- Upright at a front corner of a three-tier serving trolley, in full view of guests. Datum: its lower end, on the chassis floor.
- Four square steel sockets hold it, 26 mm inside with 2 mm walls. An M6 screw joins post and socket at heights 32, 226, 526 and 828, through the rear walls of both, with a locknut behind the socket. The screw and its key can only come from the front, through a 12 mm hole in the socket's front wall; a spanner holds the nut.
- It passes through 27 mm square holes in two plastic shelves. The underside of the top shelf is at 862.
- Load: 90 N from the three tiers together.
- Food spills and wet cloths.
- 600 a year.

The post must slide through the sockets and be clamped from the front. Square tube of 25 x 25 x 1.5 in S235, sawn, drilled and powder-coated, leaves 1 mm of play in the 26 mm sockets. That is enough for the coating and for lowering the frames over it.

At each height the front wall has a 12 mm hole and the rear wall one of 6.6. The 10 mm head of an M6 cap screw passes the front wall and bears on the inside of the rear wall. It pulls that wall flat against the socket, so the play closes and the tube isn't squeezed.

The length of 860 mm ends 2 mm below the top shelf. Three tiers bring 90 N onto the 107 mm² of steel left at the holes, under 1 MPa, so handling and looks set the section rather than strength.

The part in CadQuery (millimetres):

```python
"""Front post."""

import cadquery as cq

SIDES = (-1, 1)  # along x: the front wall, then the rear one
CLEAR = {3: 3.4, 4: 4.5, 5: 5.5, 6: 6.6, 8: 9}  # clearance holes
ACCESS_D = 12
SHELF_Z = (378, 678, 980)  # top faces
SHELF_WALL = 3
POST, POST_WALL = 25, 1.5
SOCKET_H = 42
SOCKET_BOLT = 10
SOCKET_Z = [z - SHELF_WALL - 2 - SOCKET_H for z in SHELF_Z]
CASTOR_H = 100
PAD_T = 12
FLOOR_Z, FLOOR_T = CASTOR_H + PAD_T, 3
FLOOR_TOP = FLOOR_Z + FLOOR_T
SOCKET_BOLT_Z = [FLOOR_TOP + SOCKET_H - SOCKET_BOLT, *(z + SOCKET_BOLT for z in SOCKET_Z)]


def box_tube(size, wall, length, near=(), far=()):
    """Square tube from z = 0, with holes (diameter, z) in its wall at -x and in that at +x."""
    bore = size - 2 * wall
    tube = cq.Workplane("XY").rect(size, size).extrude(length).edges("|Z").fillet(2 * wall)
    tube = tube.cut(cq.Workplane("XY").rect(bore, bore).extrude(length).edges("|Z").fillet(wall))
    for side, holes in zip(SIDES, (near, far)):
        for d, z in holes:
            tube = tube.cut(
                cq.Workplane("YZ", origin=(side * size / 2, 0, z))
                .circle(d / 2)
                .extrude(2 * wall, both=True)
            )
    return tube


result = box_tube(
    POST,
    POST_WALL,
    SOCKET_Z[2] + SOCKET_H - FLOOR_TOP,
    near=[(ACCESS_D, z - FLOOR_TOP) for z in SOCKET_BOLT_Z],
    far=[(CLEAR[6], z - FLOOR_TOP) for z in SOCKET_BOLT_Z],
)
```
